- Six of these on each machine, 600 a year, hold the upper edges of the side guards that cover the running gear.
- Datum: the track's middle plane; distances run outward from it.
- Frame plate: structural steel, 5 mm thick, outer face at 35 mm, with a 10.2 mm locating hole. The standoff stays on it for good. Nothing may stand out of the plate's inner face at 30 mm.
- Guard: 3 mm aluminium sheet, inner face at 88 mm, removed for service. Its hole is for an M8 screw.
- Load: a share of a 4.5 kg guard; allow 500 N square to the axis at the guard, for a knock.
- Mud, water and stones.

A post that is welded at one end and threaded at the other is a short turning job from bar. S235 welds readily to the frame plate.

The body is 16 mm in diameter and 53 mm long, from the plate's face to the guard. A 500 N knock at its end gives 26.5 N m at the root, or 66 MPa, which mild steel takes.

A 10 mm pilot, 4 mm long, drops into the plate's hole and sets the post's place without a jig. It ends 1 mm short of the inner face, so nothing stands out there. The shoulder behind it squares the post up for welding.

The M8 thread is 18 mm deep, and its drilled hole runs on three pitches for the tap. Chamfers of 0.5 mm ease the pilot into its hole and break the outer edge.

The part in build123d (millimetres):

```python
"""Guard standoff. z runs outward from the track's middle plane, where it is 0. The pilot is welded into the outer frame plate."""

import math
from build123d import *

EDGE = 0.5  # lead-in chamfer
THREAD_PITCH = {3: 0.5, 4: 0.7, 5: 0.8, 6: 1, 8: 1.25, 10: 1.5, 12: 1.75, 20: 2.5}
FRAME_T = 5
FRAME_V = 30
FRAME_OUT = FRAME_V + FRAME_T
GUARD_V = 88
GUARD_SCREW, STANDOFF_D, STANDOFF_PILOT, STANDOFF_TAP = 8, 16, 10, 18


def polar(length, angle, start=(0, 0)):
    return start[0] + length * math.cos(math.radians(angle)), start[1] + length * math.sin(math.radians(angle))


def bearing_of(a, b=(0, 0)):
    """The direction from b to a, in degrees."""
    return math.degrees(math.atan2(a[1] - b[1], a[0] - b[0]))


def section(*rows):
    """Half the section of a round piece about Z, from rows of (diameter, z) or (diameter, z, chamfer)."""
    corners, points = [(row[0] / 2, row[1]) for row in rows], []
    for k, (row, corner) in enumerate(zip(rows, corners)):
        neighbours = (corners[k - 1], corners[(k + 1) % len(rows)])
        points += [polar(row[2], bearing_of(other, corner), corner) for other in neighbours] if len(row) > 2 else [corner]
    with BuildSketch(Plane.XZ) as sketch:
        Polygon(*points, align=None)
    return sketch.sketch


def drilled(diameter, mouth, floor):
    """Rows for the end of a blind hole along Z, from the drill's 140 degree point to the full diameter at the floor."""
    point = math.copysign(diameter / 2 * math.tan(math.radians(20)), floor - mouth)
    return (0, floor + point), (diameter, floor)


def tapped(thread, mouth, end):
    """Rows from the end of a blind thread to the point of its tap drill, three pitches deeper."""
    core = round(thread - THREAD_PITCH[thread] + 0.01, 1)
    return (thread, end), (core, end), *drilled(core, mouth, end + math.copysign(3 * THREAD_PITCH[thread], end - mouth))[::-1]


start = FRAME_OUT - FRAME_T + 1
with BuildPart() as part:
    revolve(section(
        (0, start), (STANDOFF_PILOT, start, EDGE), (STANDOFF_PILOT, FRAME_OUT), (STANDOFF_D, FRAME_OUT), (STANDOFF_D, GUARD_V, EDGE), (GUARD_SCREW, GUARD_V),
        *tapped(GUARD_SCREW, GUARD_V, GUARD_V - STANDOFF_TAP)), Axis.Z)

result = part.part
```
